Design the fixed base of a small drone motor that pulls upward with 9 N and reacts 0.16 N m. All heights are from its mounting face. Four M3 screws enter from below, in pairs 16 and 19 mm apart on crossed diagonals, and reach in 3 mm. Two 3 x 8 x 4 mm ball bearings sit at 0 to 4 and 16.5 to 20.5 mm; the thrust pushes the lower one upward. A wound stator with a 10.05 mm bore is bonded on from 8.5 to 20.5 mm, and its coils reach down to 6.1 mm. The 28 mm rotor turns above 7 mm. Cooling air has to enter here, and three motor leads have to leave sideways at about 2.6 mm. Flights are in dry weather; 18,000 are needed a year.

Both bearing seats must share an axis with the stator, so the base is turned from 6061 bar and its openings are then milled.

- **Tube:** 10 mm outside, it carries the stator, which rests on a 12 mm shoulder at 8.5 mm.
- **Bearing seats:** reamed to 7.99 mm for a press fit. The 6.8 mm bore between them leaves a shoulder at each, and the lower shoulder takes the 9 N. A relief 0.7 mm wide at each shoulder lets the reamer run out.
- **Floor:** 3 mm thick, the full reach of the screws, so they end flush below the coils.
- **Openings:** four vents leave spokes 6.5 mm wide, which hold the M3 threads. The vents run out through the side, so air enters and the leads leave there.
- **Rim:** it joins the spokes again above the vents and ends at 6.4 mm, 0.6 mm below the rotor.

CAD program (CadQuery, mm):

```python
"""Motor base."""

from math import cos, radians, sin, sqrt
import cadquery as cq

MOTOR_HOLES = [(9.5, 45), (8, 135), (9.5, 225), (8, 315)]  # radius, angle: the 16 x 19 M3 motor pattern
MOTOR_D, BASE_FLOOR, BASE_H, BASE_RIM = 28, 3, 6.4, 1.5
BASE_SPOKE, BASE_VENT_H = 6.5, 5.2
TUBE_D, TUBE_SHOULDER_D, TUBE_BORE = 10, 12, 6.8
STATOR_Z = 8.5
STATOR_H = 12
STATOR_TOP = STATOR_Z + STATOR_H
BEARING_D = 8
BEARING_W = 4
BEARING_Z = (0, STATOR_TOP - BEARING_W)  # the lower one is flush with the mounting face, so that the clip that retains the shaft slides on below the base; it turns in a hole in the drone's arm
SEAT_RELIEF_D, SEAT_RELIEF_W = 8.3, 0.7  # the reamer runs out in it
BEARING_SEAT = BEARING_D - 0.01  # reamed N7


def polar(r, angle):
    return r * cos(radians(angle)), r * sin(radians(angle))


def base_vent():
    """One of four openings between the base's spokes, open to the outside."""
    tip, reach = BASE_SPOKE / 2 * sqrt(2), 12
    inner = TUBE_SHOULDER_D / 2 + 0.3
    sketch = (
        cq.Sketch()
        .polygon([(tip + reach, -reach), (tip + reach, reach), (tip, 0), (tip + reach, -reach)])
        .vertices("<X")
        .fillet((inner - tip) / (sqrt(2) - 1))
    )
    return cq.Workplane("XY").placeSketch(sketch).extrude(BASE_VENT_H)


r, seat, bore = MOTOR_D / 2, BEARING_SEAT / 2, TUBE_BORE / 2
lower, upper = BEARING_Z[0] + BEARING_W, BEARING_Z[1]
base = (
    cq.Workplane("XZ")
    .polyline([(seat + 0.3, 0), (r - 0.4, 0), (r, 0.4), (r, BASE_H), (r - BASE_RIM, BASE_H), (r - BASE_RIM, BASE_FLOOR),
               (TUBE_SHOULDER_D / 2, BASE_FLOOR), (TUBE_SHOULDER_D / 2, STATOR_Z), (TUBE_D / 2, STATOR_Z), (TUBE_D / 2, STATOR_TOP - 0.3),
               (TUBE_D / 2 - 0.3, STATOR_TOP), (seat + 0.3, STATOR_TOP), (seat, STATOR_TOP - 0.3), (seat, upper), (bore, upper),
               (bore, lower), (seat, lower), (seat, 0.3)])
    .close()
    .revolve(360, (0, 0, 0), (0, 1, 0))
)
for z in (lower - SEAT_RELIEF_W, upper):
    base = base.cut(cq.Workplane("XY").workplane(offset=z).circle(SEAT_RELIEF_D / 2).extrude(SEAT_RELIEF_W))
for angle in range(0, 360, 90):
    base = base.cut(base_vent().rotate((0, 0, 0), (0, 0, 1), angle))
base = base.cut(
    cq.Workplane("XY").pushPoints([polar(*hole) for hole in MOTOR_HOLES]).circle(3 / 2).extrude(BASE_FLOOR)
)

result = base
```
